Three resistors that brake a wind turbine hang outdoors on its mast, 3 m up. They need a cover that keeps fingers off them, also when the mast is lowered and people work beside it, but lets their heat out: up to 2.3 kW for as long as a storm lasts.

Datum is the middle of the mounting bracket's front face. The bracket is 300 mm wide and 660 mm high, with sides that fold back toward the mast. Each side has three tapped M5 holes, 24 mm behind the face, at heights of 0 and ±270 mm. The mast's surface is 46 mm behind the face. The resistors stand 107 mm out from it, reach 120 mm to either side, and span heights from -198 to +288 mm; their leads loop below them.

The resistors themselves withstand rain. One fitter should be able to hold the cover while fixing it. 300 a year.

Air has to pass freely while fingers stay out, so the cover is a slotted box, open toward the mast. I fold it from one 2 mm sheet of aluminium 5052: a front of 304 x 680 mm with four walls bent back 170 mm. The corners stay open and need no welding. Aluminium keeps it light enough for one person, and 5052 stands the weather bare.

The front stands 135 mm out, which leaves 26 mm of air before the resistors. The side walls lap the bracket by 35 mm, and all four end at least 11 mm short of the mast. Above and below the bracket an 8 mm gap lets air through behind.

The slots are 10 mm wide, narrower than a 12 mm test finger. The front has 22 and each side eight, all 260 mm long and upright, in a lower and an upper row, and the floor has eleven of 90 mm: cool air enters low and hot air leaves high.

Six 6.6 mm holes take M5 screws, so small errors in the bends don't matter.

The model, in CadQuery:

```python
"""Resistor cage. Folded from one sheet. Air comes in through its floor and lower slots, and leaves under the shut roof."""

import cadquery as cq

SHEET_BREAK = 0.2
DUMP_BRACKET_W = 300
DUMP_BRACKET_H = 660
DUMP_CAGE_T, DUMP_CAGE_FRONT, DUMP_CAGE_LAP, DUMP_CAGE_PLAY, DUMP_CAGE_GAP, DUMP_CAGE_CORNER, DUMP_CAGE_SCREW_Y, DUMP_CAGE_SCREW_Z = 2, 135, 35, 0.4, 8, 5, 270, -24
SLOT_W, SLOT_PITCH, SLOT_L, SLOT_Y, FLOOR_SLOT_L, FRONT_SLOTS, SIDE_SLOTS = 10, 25, 260, 150, 90, 11, 4  # of the resistors' cage
CLEAR = {5: 5.5, 6: 6.6, 8: 9, 10: 11, 12: 13.5, 16: 17.5, 20: 22, 24: 26, 30: 33}
DUMP_CAGE_W, DUMP_CAGE_H, DUMP_CAGE_DEPTH = DUMP_BRACKET_W + DUMP_CAGE_PLAY + 2 * DUMP_CAGE_T, DUMP_BRACKET_H + 2 * (DUMP_CAGE_GAP + DUMP_CAGE_T), DUMP_CAGE_FRONT + DUMP_CAGE_LAP


def cut_edges(sheet, thickness):
    """The edges where the two sides of a folded or rolled sheet meet its cut faces."""

    def across(edge):
        return abs(edge.Length() - thickness) < 0.05 * thickness

    cut_faces = sheet.faces().filter(lambda face: any(across(edge) for edge in face.Edges()))
    return cut_faces.edges().filter(lambda edge: not across(edge))


def channel(width, legs, thickness, length):
    """Sheet folded to a U, with its web on the XY plane and its length along x."""
    outside = cq.Workplane("XY").box(length, width, legs, centered=(True, True, False)).edges("|X and <Z").fillet(2 * thickness)
    inside = (
        cq.Workplane("XY", origin=(0, 0, thickness))
        .box(length, width - 2 * thickness, legs, centered=(True, True, False))
        .edges("|X and <Z")
        .fillet(thickness)
    )
    return outside.cut(inside)


DUMP_CAGE_HOLES = [(y * DUMP_CAGE_SCREW_Y, DUMP_CAGE_SCREW_Z) for y in (-1, 0, 1)]

sides = channel(DUMP_CAGE_W, DUMP_CAGE_DEPTH, DUMP_CAGE_T, DUMP_CAGE_H - 2 * DUMP_CAGE_CORNER).rotate((0, 0, 0), (0, 0, 1), 90)
ends = channel(DUMP_CAGE_H, DUMP_CAGE_DEPTH, DUMP_CAGE_T, DUMP_CAGE_W - 2 * DUMP_CAGE_CORNER)
part = sides.union(ends).rotate((0, 0, 0), (1, 0, 0), 180).translate((0, 0, DUMP_CAGE_FRONT))

front_slots = (
    cq.Workplane("XY", origin=(0, 0, DUMP_CAGE_FRONT))
    .rarray(SLOT_PITCH, 2 * SLOT_Y, FRONT_SLOTS, 2)
    .slot2D(SLOT_L, SLOT_W, 90)
    .extrude(-DUMP_CAGE_T)
)
side_slots = (
    cq.Workplane("YZ", origin=(0, 0, DUMP_CAGE_FRONT / 2))
    .rarray(2 * SLOT_Y, SLOT_PITCH, 2, SIDE_SLOTS)
    .slot2D(SLOT_L, SLOT_W)
    .extrude(DUMP_CAGE_W, both=True)
)
floor_slots = (
    cq.Workplane("XZ", origin=(0, 0, DUMP_CAGE_FRONT / 2))
    .rarray(SLOT_PITCH, 1, FRONT_SLOTS, 1)
    .slot2D(FLOOR_SLOT_L, SLOT_W, 90)
    .extrude(DUMP_CAGE_H)
)
part = part.cut(front_slots).cut(side_slots).cut(floor_slots)
part = cut_edges(part, DUMP_CAGE_T).chamfer(SHEET_BREAK)

holes = (
    cq.Workplane("YZ")
    .pushPoints(DUMP_CAGE_HOLES)
    .circle(CLEAR[6] / 2)  # M5, with play for the bends
    .extrude(DUMP_CAGE_W, both=True)
)
result = part.cut(holes)
```
